A floor robot looks sideways through its bumper with a 940 nm lamp and an infrared receiver. You are designing the window in front of them.

The datum is the bumper's centre at floor level, with x to the right, y to the rear and z up. The bumper's wall is a cone, 150 mm in radius at z 24 and 146 mm at z 74, and 2.4 mm thick. The clear opening has round ends, is 15 mm high about z 46, and runs from y -63.5 to y -10.5. A side slide forms it along x. The wall outside the opening will be recessed to suit your window, but keep at least 1 mm of wall behind it.

The window must pass the infrared, hide the electronics and lie flush with the wall. The 1.8 kg robot knocks into furniture at 0.2 m/s. Yearly need: 100,000.

Infrared must pass while the eye sees only a dark panel, and the panel takes knocks. Infrared-passing polycarbonate does both. It is injection moulded in a polished tool, since a rough face would scatter the beam.

The window is 58 mm long in side view and 20 mm high, with round ends. That is 2.5 mm more than the opening on every side, enough for a continuous bonded seat. It is 1.2 mm thick, half of the bumper's wall, so 1.2 mm of wall stays behind it to take a push.

Its outer face follows the wall's cone and lies flush, so nothing catches on furniture. The inner face follows the same cone 1.2 mm further in, which keeps the thickness even for the beam.

The edges all run along x, not square to the curved face. The recess can then be formed by the slide that makes the opening, and the window goes straight in from the side.

CAD program (build123d, mm):

```python
"""Right window."""

from build123d import *

FOOT_R, SKIRT_Z = 150, 24  # the side wall is a cone
RIM_R, RIM_Z = 146, 74
SIDE_WALL = 2.4
WINDOW_Z = 46
WINDOW_H = 20
FRONT_WINDOW_L = 73
SIDE_WINDOW_Y = (-66, -8)
WINDOW_T = 1.2


def side_r(z):
    """Radius of the outside wall at a height."""
    return FOOT_R + (RIM_R - FOOT_R) * (z - SKIRT_Z) / (RIM_Z - SKIRT_Z)


def outline(corners, radius=0):
    """A flat face through corners (x, y) or (x, y, radius)."""
    with BuildSketch() as sketch:
        Polygon(*[corner[:2] for corner in corners], align=None)
        for x, y, *own in corners:
            if round_by := own[0] if own else radius:
                fillet(sketch.vertices().sort_by_distance((x, y, 0))[0], round_by)
    return sketch.face()


def slot(a, b, width):
    """A round-ended strip between the centres a and b."""
    with BuildSketch() as sketch:
        SlotCenterPoint(((a[0] + b[0]) / 2, (a[1] + b[1]) / 2), b, width)
    return sketch.face()


def across(face, x0, x1):
    """A face of (y, z), drawn from x0 to x1."""
    return Solid.extrude(Plane.YZ.offset(x0) * face, (x1 - x0, 0, 0))


def turned(section):
    """A section of (radius, z), as a face or its corners, turned about z."""
    return Solid.revolve(Plane.XZ * (section if isinstance(section, Face) else outline(section)), 360, Axis.Z)


def inside_wall(top, thickness=SIDE_WALL):
    """All that lies inside the side wall, below a height."""
    return turned([(0, 0), (side_r(0) - thickness, 0), (side_r(top) - thickness, top), (0, top)])


def window_cutter(side, grow=0):
    """A window's outline, drawn through the side wall the way that its slide moves: side 0 is the front."""
    near, far = SIDE_WINDOW_Y if side else (-FRONT_WINDOW_L / 2, FRONT_WINDOW_L / 2)
    shape = slot((near + WINDOW_H / 2, WINDOW_Z), (far - WINDOW_H / 2, WINDOW_Z), WINDOW_H + 2 * grow)
    if side:
        return across(shape, side * (FOOT_R - 25), side * (FOOT_R + 30))
    return Solid.extrude(Plane.XZ.offset(FOOT_R - 25) * shape, (0, -55, 0))


side = 1

with BuildPart() as window:
    add(window_cutter(side) & inside_wall(RIM_Z, 0))
    add(inside_wall(RIM_Z, WINDOW_T), mode=Mode.SUBTRACT)

result = window.part
```
